- Closes the blind end of a fork pocket on a portable machine base, and stops the tips of forks that are longer than the pocket.
- The pocket is a steel hollow section, 180 x 80 mm outside with a 6 mm wall, 1,230 mm long. The part is fixed to its end face for good.
- Under the pocket lies a steel pad, 50 mm thick and wider than the pocket, which ends flush with that face.
- The base's edge is 10 mm beyond the face; nothing may stand out past it.
- A truck that shoves the 3.4 t machine along the floor puts up to 13 kN on one closure, through a fork 150 mm wide.
- Indoor depot, rough handling.
- 300 a year.

Forks hit this piece, so it is a plain plate of mild steel S235, 7.94 mm thick, laser-cut. A fork pushes the plate off the pocket's end, so only the welds hold it: the upper one at the pocket's top face, the lower one at the plate's own edge, 88 mm apart. Over that span, 13 kN on a 150 mm width gives 13,000 x 88 / 4 = 286,000 Nmm, or 181 MPa. That is below the steel's 235 MPa even if the welds held the edges only loosely. The thickness also stays 2 mm inside the base's edge.

At 196 x 96 mm the plate stands 8 mm proud of the pocket all round. On the top and sides this ledge takes a fillet weld, so the pocket's end needs no bevel. Below, the plate's edge is welded to the pad. The corners are rounded by 8 mm, since people walk past them.

CAD program (OpenSCAD, mm):

```openscad
// Pocket end.

$fn = 96;

T8 = 7.94;
POCKET_W = 180;
POCKET_H = 80;

module rectangle(a, b, r) {
    offset(r) square([a - 2 * r, b - 2 * r], center = true);
}

linear_extrude(T8) rectangle(POCKET_W + 16, POCKET_H + 16, 8);
```
